On a small robot car, a breadboard sits in a narrow mount that crosses under it. This part supports the rest of the breadboard's length and steadies the sensor in front. Sizes are forward from the mount's middle and up from the deck.

- The mount is a 3 mm sheet. Where this part crosses it, there is an arched opening 4.1 mm wide and 2 mm high, still 3.3 mm wide at 1.5 mm up, and solid bar above it to 4.5 mm. It is lowered over this part, with peg heads 3.25 mm apart passing to each side.
- The breadboard's underside is 4.5 mm up, from -20.1 to 26.9 mm.
- The sensor's upright circuit board is 1.6 mm thick, its front face at 30.6 mm and its lower edge 10.75 mm up. That edge must not swing; it pushes forward with 4 N.
- The sensor's own mount begins at 34.5 mm.
- Under the mount's middle, the deck has a cross-shaped hole for its peg: two slots 6.8 mm long and 3.25 mm wide, one of them along this part.
- The heads of another peg stand 3.4 mm up through the deck in line with this part, from -21.9 to -14.1 mm.
- Fingers press on the breadboard with 5 N.
- 1,000 a year, with no tools to fit it.

Peg heads 3.25 mm apart have to pass this part, so it is a single 3 mm sheet on edge. I laser cut it in acetal, which is tough enough for a neck only 1.5 mm high.

That neck passes under the mount's bar and bridges the 6.8 mm slot in the deck. Even 5 N in the middle of that span gives it only 5 x 6.8 / 4 / (3 x 1.5² / 6) = 7.6 MPa. Above the neck, a slot 3.25 mm wide takes the bar, so the mount traps the part and no peg is needed. The upper edge, 4.5 mm high, carries the breadboard from 13.5 mm behind the mount almost to its front end. The part's rear end stops 0.6 mm short of the other peg's heads.

A post stands 0.25 mm ahead of the breadboard and stops it sliding forward. In its top is a notch 2 mm deep and 1.85 mm wide for the sensor's board. The cheek in front of the notch is 2.3 mm thick. With 4 N at its tip, it sees 4 x 2 / (3 x 2.3² / 6) = 3 MPa. The post ends 1.5 mm short of the sensor's mount.

The part in CadQuery (millimetres):

```python
"""Breadboard rest. Lies on the deck along the car, through the slit of the mount's peg, and bears the breadboard over most of its length.
Its post stops the breadboard, and a notch in the post takes the sensor board's lower edge.
x runs rearward from the deck's middle, so the mount's middle is at x = -18 and forward is -x; y is up from the deck"""

import cadquery as cq

SHEET = 3  # white acetal, set to each batch as measured; the half lap follows it
PLAY = 0.25  # of the mount in its slot, ahead of the breadboard, and of the sensor's board in its notch
GRID = 18  # between the deck's cross-shaped holes along a row
STEP = GRID / 2  # from a cross-shaped hole to the next round one
STAR_W = SHEET + PLAY
STAR_TIP_R = 0.3
SENSOR_H = 20.5
PCB_T = 1.6
SENSOR_Y, SENSOR_RISE = -48.6, 21  # its face, and its axis above the deck
BREAD_L = 47
BREAD_Y = -21.4
BREAD_MOUNT_Y = -2 * STEP
BAR_H = 4.5  # the bar of a mount, between deck and load
SKID_END, SKID_NECK, SKID_CHEEK, SKID_NOTCH = -4.5, 1.5, 2.3, 2  # the rest under the breadboard


def outline(*corners):
    """A sheet part through corners (x, y) or (x, y, radius)."""
    body = cq.Workplane("XY").polyline([corner[:2] for corner in corners]).close().extrude(SHEET / 2, both=True)
    for x, y, *radius in corners:
        if radius:
            body = body.edges("|Z").edges(cq.selectors.NearestToPointSelector((x, y, 0))).fillet(radius[0])
    return body


stop, edge = BREAD_Y - BREAD_L / 2 - PLAY, SENSOR_RISE - SENSOR_H / 2
face, back, top = SENSOR_Y - PLAY / 2, SENSOR_Y + PCB_T + PLAY / 2, edge + SKID_NOTCH
post = [(stop, BAR_H, 0.5), (stop, top, 0.5), (back, top, 0.6), (back, edge), (face, edge), (face, top, 0.6), (face - SKID_CHEEK, top, 1), (face - SKID_CHEEK, 0, 1)]
body = outline((SKID_END, 0, 0.5), (SKID_END, BAR_H, 0.5), *post)

# half lap
lap = (
    cq.Workplane("XY")
    .box(STAR_W, BAR_H, 2 * SHEET)
    .edges("|Z")
    .fillet(STAR_TIP_R)
    .translate((BREAD_MOUNT_Y, SKID_NECK + BAR_H / 2, 0))
)

result = body.cut(lap)
```
